The spray gun of a painting robot is held on a round aluminium bar, 18 mm across. We need the piece that fixes this bar, square and central, to the robot's tool flange.

All heights are from the tool flange's face, which is 42 mm across. It has a 20 mm h7 spigot, 3 mm high, and six M6 threads on a 30 mm circle. The bar starts 4 mm above the face and has a 4 mm cross hole at 11 mm, midway between two of the threads. The piece shouldn't be wider than the face, because hoses loop around it.

At worst it takes 31.5 N m of bending and 13.5 N m of twist. The gun must not turn or loosen in use. It is exposed to paint and solvent. One per robot, 60 robots a year.

The bar must be held over some length, yet everything has to stay within 42 mm. A clamp with a slit would need room for its own screw, so I use a plain socket with adhesive and a cross pin.

The piece is a 42 mm disc, 23 mm high, turned from 6061 aluminium. A 20 mm recess, 4 mm deep, finds the spigot and leaves 1 mm over it. The bar's bore is 18.1 mm, which leaves a film for the adhesive over 19 mm of length. A twist of 13.5 N m puts 1.4 MPa on that joint. Bending presses on the socket's edges with about 6 × 31,500 / (18 × 19²) = 29 MPa.

Six 6.6 mm holes run through on the 30 mm circle, with 2.6 mm of wall to the bore. The 4 mm cross hole, 11 mm up, passes between two of them. Its pin keeps the bar in if the adhesive fails.

CAD program (build123d, mm):

```python
"""Stem flange. The tool flange's face, from which the brief counts heights, lies at z = 67."""

from math import cos, radians, sin
from build123d import *

def polar(r, angle):
    return r * cos(radians(angle)), r * sin(radians(angle))


def circle_of(d, count, first=0):
    return [polar(d / 2, first + k * 360 / count) for k in range(count)]


BOND = 0.1
CLEAR = {3: 3.4, 4: 4.5, 5: 5.5, 6: 6.6, 8: 9, 10: 11, 12: 13.5, 16: 17.5}
FLANGE_FACE, FLANGE_SCREWS = 67, circle_of(30, 6)  # face 42, spigot 20 h7, six M6
CROSS_PIN = 4
STEM_FLANGE_FACE = 90
STEM_PIN_AT = 78
STEM_D = 18
HANGING = (Align.CENTER, Align.CENTER, Align.MAX)


def above(points, z):
    return [Pos(x, y, z) for x, y in points]


def radial(r, angle, z):
    """On a cylinder about z, pointing outward."""
    return Rot(0, 0, angle) * Pos(r, 0, z) * Rot(0, 90, 0)


def drill(spots, d, depth):
    with Locations(*spots):
        Cylinder(d / 2, depth, align=HANGING, mode=Mode.SUBTRACT)


def spin(points):
    with BuildSketch(Plane.XZ, mode=Mode.PRIVATE) as half:
        Polygon(*points, align=None)
    revolve(half.sketch, Axis.Z)


def turn(start, outside, bore=(), edge=0.5):
    """A stepped round body from z = start. Each step is (diameter, the z at which it ends); outer corners are chamfered."""
    def stairs(steps):
        return [p for (d, z), z0 in zip(steps, [start] + [z for _, z in steps]) for p in (Vector(d / 2, z0), Vector(d / 2, z))]
    ring = stairs(outside) + stairs(bore or [(0, outside[-1][1])])[::-1]
    points = []
    for before, here, after in zip(ring[-1:] + ring, ring, ring[1:] + ring[:1]):
        back, on = before - here, after - here
        size = min(edge, 0.4 * back.length, 0.4 * on.length)
        points += [here + back.normalized() * size, here + on.normalized() * size] if size and here.X and on.cross(back).Z > 0 else [here]
    spin([(p.X, p.Y) for p in points])


STEM_PIN = radial(21, 90, STEM_PIN_AT)

with BuildPart() as flange:
    turn(FLANGE_FACE, [(42, STEM_FLANGE_FACE)], [(20, FLANGE_FACE + 4), (STEM_D + BOND, STEM_FLANGE_FACE)])
    drill(above(FLANGE_SCREWS, STEM_FLANGE_FACE), CLEAR[6], 40)
    drill([STEM_PIN], CROSS_PIN, 42)

result = flange.part
```
